When a robot vacuum parks, a sprung contact on its dock presses up against this part and charges it with 0.6 A at 19 V. The part lies against the underside of a 3.5 mm plastic floor, held by one 2.2 mm tapping screw with a 4.2 mm head. Taking the screw's axis as origin, the dock's contact lands 8.5 mm ahead of it, give or take 4 mm lengthwise and 5 mm sideways. A slot through the floor, 12.6 mm wide, runs from 2.8 to 7.6 mm behind the screw, and a lead must be soldered on inside, at least 3 mm above the floor's upper face. The floor below is dusty and sometimes damp. With two in each robot we use 120,000 a year.

One strip can be landing pad and solder tag at once. I stamp it from 0.4 mm brass in a progressive die, and plate it with nickel against damp and the scraping of the dock's contact.

The strip is 12 mm wide, which covers 5 mm of parking error each way with 1 mm over. It runs 16 mm ahead of the screw. The head covers the first 2.1 mm, so the whole landing zone, from 4.5 to 12.5 mm, is flat and clear.

Behind the screw it bends up by 90° with a 0.5 mm inside radius and passes through the slot. The tab's end stands 4 mm above the floor, enough for the lead. The tab in its slot also stops the pad from turning about its single screw.

The model, in build123d:

```python
"""Dock pad."""

import math
from build123d import *

DRAFT = 0.6
SMALL_CLEAR = 2.4


def sin(a):
    return math.sin(math.radians(a))


def cos(a):
    return math.cos(math.radians(a))


def discs(d, *points):
    with BuildSketch() as s:
        with Locations(*(points or [(0, 0)])):
            Circle(d / 2)
    return s.sketch


def prisms(outline, a, b, taper=DRAFT, plane=Plane.XY):
    """The outline at level a, drawn to level b; it narrows by the taper on the way."""
    start, way = plane.offset(a), plane.z_dir * math.copysign(1, b - a)
    solids = [Solid.extrude(start * face, way * abs(b - a)) for face in outline.faces()]
    sides = lambda s: [f for f in s.faces() if abs(f.normal_at().dot(way)) < 0.5]
    return [s.draft(sides(s), Plane(start.origin, z_dir=way), taper) for s in solids] if taper else solids


def stand(outline, a, b, taper=DRAFT, plane=Plane.XY):
    """Boss, rib or wall from its root at a to its tip at b."""
    add(prisms(outline, a, b, taper, plane))


def sink(outline, a, b, taper=DRAFT, plane=Plane.XY):
    """Pocket from its mouth at a to its floor at b."""
    add(prisms(outline, a, b, taper, plane), mode=Mode.SUBTRACT)


def plate(outline, a, b, plane=Plane.XY):
    stand(outline, a, b, 0, plane)


def pierce(outline, a, b, plane=Plane.XY):
    sink(outline, a, b, 0, plane)


ACROSS = Plane.YZ                                               # outlines (y, z), levels x
DOCK_PAD = (0.4, 12, 16, 0.5, [22, 90, 7])


def strip(thickness, width, hole, radius, path):
    """A strip that lies on z = 0, runs along +y past its screw hole at the origin, and bends up."""
    at, heading, under, over = Vector(-hole, 0), 0, [], []
    for k, step in enumerate(path):
        up = lambda a: Vector(-sin(a), cos(a))
        if k % 2:
            centre = at + up(heading) * (radius + thickness)
            arc = lambda r: Edge.make_three_point_arc(*[centre - up(heading + step * f) * r for f in (0, 0.5, 1)])
            under, over = under + [arc(radius + thickness)], over + [arc(radius)]
            heading += step
            at = centre - up(heading) * (radius + thickness)
        else:
            end = at + Vector(cos(heading), sin(heading)) * step
            under, over = under + [Edge.make_line(at, end)], over + [Edge.make_line(at + up(heading) * thickness, end + up(heading) * thickness)]
            at = end
    ends = [Edge.make_line(under[k] @ t, over[k] @ t) for k, t in ((0, 0), (-1, 1))]
    with BuildPart() as p:
        plate(Face(Wire(under + over + ends)), -width / 2, width / 2, ACROSS)
        pierce(discs(SMALL_CLEAR), 0, thickness)
    return p.part


result = strip(*DOCK_PAD)
```
